This is the lower outer wall round the sides and tail of a walk-behind truck of 1.2 t, used by hirers who bump into things.

Heights are from the ground, lengths from the mast's front face, widths from the centreline. Left and right are as seen from the front, facing the mast.

- It starts at the front wall's back, at 110 mm, with its sides' inner faces 404 mm out.
- The steered drive swings within a 180 mm radius about a vertical axis at 675 mm.
- Inside it hold a floor plate (top at 167 mm) and, behind 400 mm, a deck (300 to 320 mm) with 270 kg of ballast.
- Leg tails, 82 mm high, run back to 200 mm.
- Ahead of 400 mm, the left wall stands on it at 265 mm. On the right, a wall stands on it at 167 mm, and batteries slide out over the floor plate through a doorway in that wall.
- A plastic cover fixes to its outside with four M6 screws at 285 mm.

The operator walks behind, so narrow the tail. We build 100 a year.

Knocks and the weight of the ballast deck ask for plate, not sheet. I take 12 mm S235, laser-cut flat and folded into one U with four bends, so no weld lies on a corner that gets hit.

The sides run straight to 460 mm, turn in by 30° and meet a tail 347 mm wide at 880 mm. The tail's inner face is then 193 mm from the steering axis, 13 mm clear of the swinging drive. The inside bend radius is 25 mm, about twice the thickness.

The wall runs from 37 to 320 mm above the ground. Ahead of 400 mm its top is cut to 265 mm on the left, for the wall, and to 167 mm on the right, level with the floor so that the batteries slide out. The lower front corners are cut away over the leg tails. The plate is thick enough to tap the M6 holes directly.

The model, in CadQuery:

```python
"""Skirt."""

import math
import cadquery as cq

Y = cq.Vector(0, 1, 0)
SIDES = (-1, 1)
UNDERSIDE = 37
MAST_DEPTH = 100
LEG_T = 45
LEG_TAIL = 200
LEG_TOP = UNDERSIDE + LEG_T
BODY_X = 416
WALL_T = 10
WALL_BACK = MAST_DEPTH + WALL_T
SKIRT_T, SKIRT_BEND, SKIRT_SEAM, SKIRT_TOP = 12, 25, 265, 320
CORNER_Y, TAIL_Y, TAPER = 460, 880, 30  # the tail narrows by TAPER degrees a side
BULKHEAD_Y = 400
FLOOR_Z = 155
FLOOR_T = 12
FLOOR_TOP = FLOOR_Z + FLOOR_T
COVER_SCREW_Z = 285


def rod(d, start, end):
    """A round feature, from one point to another."""
    way = end - start
    return cq.Workplane(cq.Plane(origin=start, normal=way)).circle(d / 2).extrude(way.Length)


def block(low, high):
    """A square feature, between two corners."""
    middle = tuple((a + b) / 2 for a, b in zip(low, high))
    return cq.Workplane("XY").box(*(abs(b - a) for a, b in zip(low, high))).translate(middle)


def plan(inset, front):
    """The tail's full height from y = front to the back, inset from the skirt's outside."""
    side, corner = BODY_X - inset, CORNER_Y - inset * math.tan(math.radians(TAPER / 2))
    back = TAIL_Y - inset
    tail, radius = side - (back - corner) * math.tan(math.radians(TAPER)), SKIRT_BEND + SKIRT_T - inset
    right = [(side, front), (side, corner), (tail, back)]
    return (
        cq.Workplane("XY", origin=(0, 0, UNDERSIDE))
        .polyline(right + [(-x, y) for x, y in right[::-1]])
        .close()
        .extrude(SKIRT_TOP - UNDERSIDE)
        .edges("|Z and (not <Y)")
        .fillet(radius)
    )


def cover_screws():
    """Where the tail cover's screws pass the skirt: (point, outward direction)."""
    slant = math.radians(TAPER)
    places = [
        (
            cq.Vector(s * (BODY_X - 90 * math.sin(slant)), CORNER_Y + 90 * math.cos(slant), COVER_SCREW_Z),
            cq.Vector(s * math.cos(slant), math.sin(slant), 0),
        )
        for s in SIDES
    ]
    places += [(cq.Vector(s * 100, TAIL_Y, COVER_SCREW_Z), Y) for s in SIDES]
    return places


skirt = plan(0, WALL_BACK).cut(plan(SKIRT_T, 0))
for s, low in zip(SIDES, (SKIRT_SEAM, FLOOR_TOP)):
    skirt = skirt.cut(block((0, 0, low), (s * BODY_X, BULKHEAD_Y, SKIRT_TOP)))
skirt = skirt.cut(block((-BODY_X, 0, 0), (BODY_X, LEG_TAIL, LEG_TOP)))
for at, way in cover_screws():
    skirt = skirt.cut(rod(6, at + way, at - way * (SKIRT_T + 1)))

result = skirt
```
